In a robot joint, a crossed-roller bearing carries the turning link. Its outer ring is split and must be pressed together from the front. Heights are from the link's face, z = 0, negative into the joint.

- Bearing's outer ring: 106 mm outside, 98.1 bore, front face at z = −8.
- Its housing: 134 mm outside, front at z = −9. It sits in a casting's 135 mm bore, and that gap should be covered. The casting ends at z = −9.3.
- Threads on a 122 mm circle: eight M5 from 0°, z = −56 to −66; two M3 at 22.5° and 202.5°, z = −50 to −56, whose screws must not pass −56.
- A lip seal, 101 mm outside and 3.5 wide, needs a seat.
- The link turns at z = 0, up to 146 mm diameter.
- Tilting moment: 280 Nm at worst.
- 240 a year.

The clamp must press the bearing's ring together, not just rest on the housing. The bearing stands 1 mm proud of its housing, and a step of 106 mm in the clamp's back is only 0.8 deep. That leaves 0.2 mm over the housing, so the screws' force goes into the split ring first.

This makes the ring bend between the screw circle and the bearing, so I turn it from 7075-T6. It is 7.8 mm thick and stays 1 mm clear of the link. At 280 Nm the most loaded M5 takes 4 × 280 / (8 × 0.122) = 1.15 kN, far below its preload.

The bending closes that 0.2 mm. The housing's edge lies 14 mm outside the bearing's, so the ring meets it at a tilt of 0.2 / 14 = 0.0143 rad. With I = 20 × 7.8³ / 12 = 791 mm⁴, a lever of 8 mm and a mean radius of 60.5, that takes 2π × 71,700 × 791 × 0.0143 / (8 × 60.5) = 10.5 kN, or 1.3 kN a screw. Of any further pull the bearing gets 6/14 and the housing the rest. At 6 kN a screw the bearing is pressed with 10.5 + (48 − 10.5) × 6 / 14 = 26.6 kN, or 3.3 kN a screw. The tilting moment lifts its edge with 4 × 280 / (8 × 0.106) = 1.3 kN a screw at most, so the split ring stays closed.

The M5 heads are sunk 5.2 mm, so an M5 × 60 fills its thread. The M3 seats are 4.2 deep, and an M3 × 50 ends at z = −55.2.

The 101 mm bore holds the seal. The 141 mm rim covers the gap round the housing by 3 mm.

The model, in build123d:

```python
"""Outer clamp 25."""

import math
from dataclasses import dataclass
from functools import cache
from build123d import *

RING_W = 8
NIP = 0.2
BOARD_T = 1.6
CLEAR = {2.5: 2.9, 3: 3.4, 4: 4.5, 5: 5.5, 6: 6.6, 8: 9, 10: 11, 12: 13}
COUNTERBORE = {3: 6.5, 4: 8, 5: 10, 6: 11, 8: 15}


@dataclass(frozen=True)
class Size:
    """One size of joint. z = 0 is the face that the driven link is screwed to, and the drive lies below it."""
    name: int
    rim: float  # the bright outer clamp
    case: float
    clamp: float
    ring: float  # bore of the crossed-roller bearing
    bolts: tuple  # (thread, circle, count, length), here and in the next three
    link: tuple
    spline_bolts: tuple
    cup_bolts: tuple
    tie: float  # length of the two screws that keep the joint closed outside its housing
    pilot: float
    dowel: float
    spline: tuple  # diameter, width, diameter of its pilot, height of that if it is a boss
    cup: tuple  # diameter, length, diameter of its boss
    neck: float  # the rotor shaft where it passes cup and seal
    sensor: float
    flange: float
    motor: tuple  # diameter, length, air gap's diameter, rotor's bore, hole for its leads
    front: tuple  # number, bore, outside and width of the rotor's bearing, here and in the next
    rear: tuple
    spring_bore: float
    brake: tuple  # body, length, circle of its screws

    z_spline = property(lambda j: -j.clamp - RING_W - 2)
    z_spline_back = property(lambda j: j.z_spline - j.spline[3] - j.spline[1])
    z_wave_back = property(lambda j: j.z_spline - j.spline[1] - 0.5)
    z_sensor = property(lambda j: j.z_spline - j.cup[1])
    z_cup_seat = property(lambda j: j.z_sensor - CUP_PILOT)
    z_motor = property(lambda j: j.z_sensor - j.sensor)
    z_seat = property(lambda j: j.z_motor - j.flange)
    z_tie = property(lambda j: j.z_seat + TIE_CLEAR + j.tie)
    z_stator = property(lambda j: j.z_motor - 1 - j.motor[1])
    z_wall = property(lambda j: j.z_stator - 1.5)
    z_back = property(lambda j: j.z_wall - j.rear[3] - 1.5)
    z_brake = property(lambda j: j.z_back - j.brake[1])
    z_board = property(lambda j: j.z_brake - 5)
    z_plugs = property(lambda j: j.z_board - BOARD_T)
    z_motor_ring = property(lambda j: j.z_board + ENCODER_GAP)
    z_output_ring = property(lambda j: j.z_plugs - ENCODER_GAP)
    z_end = property(lambda j: j.z_output_ring - ENCODER_HUB_L)
    barrel = property(lambda j: round(j.motor[0]) + 6)
    spigot = property(lambda j: j.barrel + 4)
    board = property(lambda j: j.brake[2] + 8)
    half_step = property(lambda j: 180 / j.bolts[2])


SIZE_25 = Size(25, rim=141, case=134, clamp=9, ring=90, bolts=(5, 122, 8, 60), link=(6, 72, 6, 25), spline_bolts=(4, 75, 12, 18), cup_bolts=(4, 32, 8, 10), tie=50, pilot=30, dowel=6,
               spline=(85, 10, 85, 0), cup=(62, 24, 40), neck=22, sensor=7, flange=6, motor=(85, 27, 52.5, 36, 5.5), front=(6804, 20, 32, 7), rear=(6805, 25, 37, 7), spring_bore=20.4, brake=(68, 15, 76))
CUP_PILOT = 1
ENCODER_GAP = 1.3
ENCODER_HUB_L = 7
TIE_CLEAR = 0.8
DOWN = (Align.CENTER, Align.CENTER, Align.MAX)


def polar(r, angle):
    return r * math.cos(math.radians(angle)), r * math.sin(math.radians(angle))


def bolt_circle(d, count, start=0):
    return [polar(d / 2, start + 360 * k / count) for k in range(count)]


def half_section(points):
    """The face to revolve about Z, through (diameter, z); a third number chamfers that corner."""
    flat, out = [Vector(p[0] / 2, 0, p[1]) for p in points], []
    for k, (p, v) in enumerate(zip(points, flat)):
        out += [v + (w - v).normalized() * p[2] for w in (flat[k - 1], flat[(k + 1) % len(flat)])] if len(p) > 2 else [v]
    return Face(Wire.make_polygon(out))


def turn(*points, mode=Mode.ADD):
    return revolve(half_section(points), Axis.Z, mode=mode)


def drill(spots, d, depth, on=Plane.XY):
    """Holes down from a plane."""
    with Locations(on), Locations(*spots):
        Cylinder(d / 2, depth, align=DOWN, mode=Mode.SUBTRACT)


def level(z, down=False):
    return Plane((0, 0, z), x_dir=(1, 0, 0), z_dir=(0, 0, -1 if down else 1))


def case_spots(j):
    return bolt_circle(j.bolts[1], j.bolts[2])


def tie_spots(j):
    return bolt_circle(j.bolts[1], 2, j.half_step)


def case_holes(j, z, depth):
    drill(case_spots(j), CLEAR[j.bolts[0]], depth, level(z))
    drill(tie_spots(j), CLEAR[3], depth, level(z))


@cache
def make_outer_clamp(j):
    """Presses the crossed-roller bearing's split outer ring together, and holds the lip seal."""
    with BuildPart() as p:
        turn((j.ring + 11, -1, 0.3), (j.rim, -1, 0.5), (j.rim, NIP - j.clamp, 0.5), (j.ring + 16, NIP - j.clamp, 0.3), (j.ring + 16, 1 - j.clamp), (j.ring + 11, 1 - j.clamp))
        case_holes(j, 0, j.clamp)
        drill(case_spots(j), COUNTERBORE[j.bolts[0]], j.bolts[0] + 0.2, level(-1))
        drill(tie_spots(j), COUNTERBORE[3], -j.z_tie)
    return p.part


result = make_outer_clamp(SIZE_25)
```
